- Upright panel at the rear of a delivery robot that carries its switches and takes the blow on its emergency stop: 250 N, square to the panel, 145.5 up.
- Datum: middle of the panel's face, heights from the floor plate it stands on.
- Floor plate: M4 nuts at x ±62 and ±82, 19 behind the face.
- Stop holder on the face: M4 screws at 114 and 177 up, 3 mm pegs at 122.5 and 168.5, all at x 0; a contact block 26.6 over its corners passes between them.
- Power button, 16 mm body: x −32, 160 up. Toggles, 12 mm bushes: x −39, 139 up; x 39, 147 up.
- Rear skin panel: 2.9 mm screws from behind at x ±78, 110 and 185 up.
- A removable cover clings by two 10 mm magnets at x ±56, 155 up.
- The cargo tub starts 215 up.
- Indoors; 2,000 a year.

The magnets need something to hold, so the panel is steel. One bend gives it a foot, and laser cutting places every hole in one pass.

The blow sets the thickness. It bends the foot with 250 × 145.5 = 36,400 N mm. The weakest section is the row of four 4.5 holes, 174 wide net: 36,400 / (174 × 3.04² / 6) = 136 MPa, against 235. A 1.9 sheet would see about 350 and fold.

The foot reaches 28 back, so its toe bears on the floor plate behind the screws when the stop is struck. The panel is 192 wide, enough for the skin's screws at ±78 and the outer feet at ±82. It ends 195 up, 20 under the tub.

The 30 mm window passes the contact block. The holder's M4 threads are cut in the panel itself, so no nuts are needed behind it. Peg holes are 3.3 and switch holes 0.2 over their bushes.

The model, in FreeCAD:

```python
"""Button panel. The origin is the middle of the face, at the floor plate's top; the face looks to +x, and the brief's x runs toward -y.
The heights named below count from the ground, where the floor plate's top is FLOOR_TOP."""

import math
import FreeCAD as App
import Part
from FreeCAD import Vector

CLEAR = {3: 3.4, 4: 4.5, 5: 5.5, 6: 6.6, 8: 9, 10: 10.5}  # ISO 273 clearance holes
SMILE_TOP = 458
SMILE_BOTTOM = 403
SERVICE_Y = 170.5  # face of the panel with the stop's holder, power button, main breaker and wheel release, behind the service cover
SERVICE_SCREWS = [(x, z) for z in (470, 395) for x in (-78, 78)]
STOP_Z = (SMILE_TOP + SMILE_BOTTOM) / 2
HOLDER_SCREW_PITCH = 63
HOLDER_PEG, HOLDER_PEG_PITCH, HOLDER_PEG_PLAY = (3, 2.5), 46, 0.3  # diameter and length; two pegs place it on the button panel
STOP_ACCESS_D = 30
PLATE = 3.04
FLOOR_Z = 282
FLOOR_TOP = FLOOR_Z + PLATE
BUTTON_X, BUTTON_Z, BUTTON_FOOT = -32, 445, [(x, SERVICE_Y - 19) for x in (-82, -62, 62, 82)]
TOGGLES = {"Breaker": ((-39, 424), (32, 17, 32), 1), "Release": ((39, 432), (33, 37, 27), 4)}  # place (x, z), case, poles
TOGGLE_BUSH = (12, 11.5)  # diameter and length
BUTTON_BARREL = 16  # barrel thread, major diameter


def peg(at, way, d, length):
    """A round boss or hole."""
    return Part.makeCylinder(d / 2, length, Vector(*at), Vector(*way))


def holder_spots(pitch):
    """Two places on the button panel's face, under and over the stop."""
    return [(0, SERVICE_Y, STOP_Z + s * pitch / 2) for s in (-1, 1)]


BEND_RATIO = 1.25


def folded(foot, high, t, length):
    """The bent section, drawn out along y."""
    inner, outer = t * BEND_RATIO, t * (BEND_RATIO + 1)
    y = -length / 2

    def bend(r):
        """The middle of the bend's arc of radius r."""
        return Vector(-outer + r * math.sqrt(0.5), y, outer - r * math.sqrt(0.5))

    a = Vector(-foot, y, 0)
    b = Vector(-outer, y, 0)
    c = Vector(0, y, outer)
    d = Vector(0, y, high)
    e = Vector(-t, y, high)
    f = Vector(-t, y, outer)
    g = Vector(-outer, y, t)
    h = Vector(-foot, y, t)
    outline = [
        Part.LineSegment(a, b),
        Part.Arc(b, bend(outer), c),
        Part.LineSegment(c, d),
        Part.LineSegment(d, e),
        Part.LineSegment(e, f),
        Part.Arc(f, bend(inner), g),
        Part.LineSegment(g, h),
        Part.LineSegment(h, a),
    ]
    wire = Part.Wire([line.toShape() for line in outline])
    return Part.Face(wire).extrude(Vector(0, length, 0))


places = [(0, STOP_Z, STOP_ACCESS_D), (-BUTTON_X, BUTTON_Z, BUTTON_BARREL + 0.2)] + [(-x, z, TOGGLE_BUSH[0] + 0.2) for (x, z), _, _ in TOGGLES.values()]
places += [(x, z, 3.2) for x, z in SERVICE_SCREWS]
places += [(x, z, d) for pitch, d in ((HOLDER_SCREW_PITCH, 4), (HOLDER_PEG_PITCH, HOLDER_PEG[0] + HOLDER_PEG_PLAY)) for x, _, z in holder_spots(pitch)]

panel = folded(28, 480 - FLOOR_TOP, PLATE, 192)
holes = [peg((0, y, z - FLOOR_TOP), (-1, 0, 0), d, PLATE) for y, z, d in places]
holes += [peg((y - SERVICE_Y, x, 0), (0, 0, 1), CLEAR[4], PLATE) for x, y in BUTTON_FOOT]

result = panel.cut(holes)
Part.show(result)
```
